This piece closes the cell bay under a toy robot, and a child's parent must be able to open it only with a screwdriver; 60,000 are needed a year. Take the hull's outer face as z = 0 and the front edge of the recess as y = 0: the recess is 35.2 mm wide, 51.7 long and 1.3 deep, with an ear 6.4 wide that runs on to y = 57.6, and at the front two windows 3.8 wide and 3 high, at x = ±5.5, open over a ledge 1.6 thick, with live contacts from z = 3 upward. At y = 54.4 sits a captive M2 screw with a 4 mm head, a 1.5 mm waist 2 mm long and a 4 mm clip at z = 1.6 to 2, and the only steady load is three cells of 11.5 g each.

The load is tiny, so the door is a flat ABS plate 1.3 mm thick, flush with the hull. It is injection moulded and stands 0.2 mm inside the recess all round.

One screw can hold it if the far end hooks in. Two tongues, 3.2 mm wide, pass through the windows and reach 1.6 mm over the ledge, 0.1 mm above it. Their tops end at 2.85 mm, just under the contacts. They project beyond the plate's front edge, so the mould's lower half can rise under them and no slide is needed.

The ear carries a 2.3 mm hole. The M2 thread passes it, but neither the head nor the clip does. The screw therefore stays with the door, and as it is undone the clip lifts the ear out of its recess. Between head and clip there is 1.6 mm for 1.3 mm of plate, so the screw turns freely.

The part in CadQuery (millimetres):

```python
"""Battery door. The brief's y = 0 and z = 0 lie at y = 14.2 and z = 15.5 here."""

import cadquery as cq

DRAFT = 1
WALL, THIN = 1.6, 1.3  # the ledge under the tongues; the cell bay's front wall
PLAY = 0.2
CLEAR = 2.3
KEEL = 15.5
CELL_PITCH = 11
BAY_HALF = 16.8
BAY_Y = (15.5, 65.1)
DOOR_T, DOOR_LAP, DOOR_SCREW_Y, DOOR_TONGUES, TONGUE_W = 1.3, 0.8, 68.6, (-CELL_PITCH / 2, CELL_PITCH / 2), 3.2  # the tongues stand between the cells


def pad(outline, base, top, corner):
    """A drafted block from base to top over an outline: (u0, u1, v0, v1). corner rounds it."""
    u0, u1, v0, v1 = outline
    plan = cq.Sketch().rect(u1 - u0, v1 - v0).vertices().fillet(corner)
    return (
        cq.Workplane("XY", origin=((u0 + u1) / 2, (v0 + v1) / 2, base))
        .placeSketch(plan)
        .extrude(top - base, taper=DRAFT)
    )


def grown(outline, by):
    u0, u1, v0, v1 = outline
    return u0 - by, u1 + by, v0 - by, v1 + by


def around(u, v, width, height):
    return u - width / 2, u + width / 2, v - height / 2, v + height / 2


DOOR = (-BAY_HALF - DOOR_LAP, BAY_HALF + DOOR_LAP, BAY_Y[0] - THIN, BAY_Y[1] + DOOR_LAP)
DOOR_EAR = around(0, DOOR_SCREW_Y - 1.5, 6.4, 9.4)

door = pad(grown(DOOR, -PLAY), KEEL, KEEL + DOOR_T, 1).union(
    pad(grown(DOOR_EAR, -PLAY), KEEL, KEEL + DOOR_T, 2)
)

step = [(DOOR[2] + 1.6, KEEL + 1), (DOOR[2] + 1, KEEL + 2.85), (DOOR[2] - 1.6, KEEL + 2.85), (DOOR[2] - 1.6, KEEL + 2.1),
        (DOOR[2] - 1.1, KEEL + WALL + 0.1), (DOOR[2] + PLAY, KEEL + WALL + 0.1), (DOOR[2] + PLAY, KEEL + 1)]
for x in DOOR_TONGUES:
    door = door.union(
        cq.Workplane("YZ", origin=(x, 0, 0)).polyline(step).close().extrude(TONGUE_W / 2, both=True)
    )

screw_hole = cq.Workplane("XY", origin=(0, DOOR_SCREW_Y, KEEL - 1)).circle(CLEAR / 2).extrude(3)

result = door.cut(screw_hole)
```
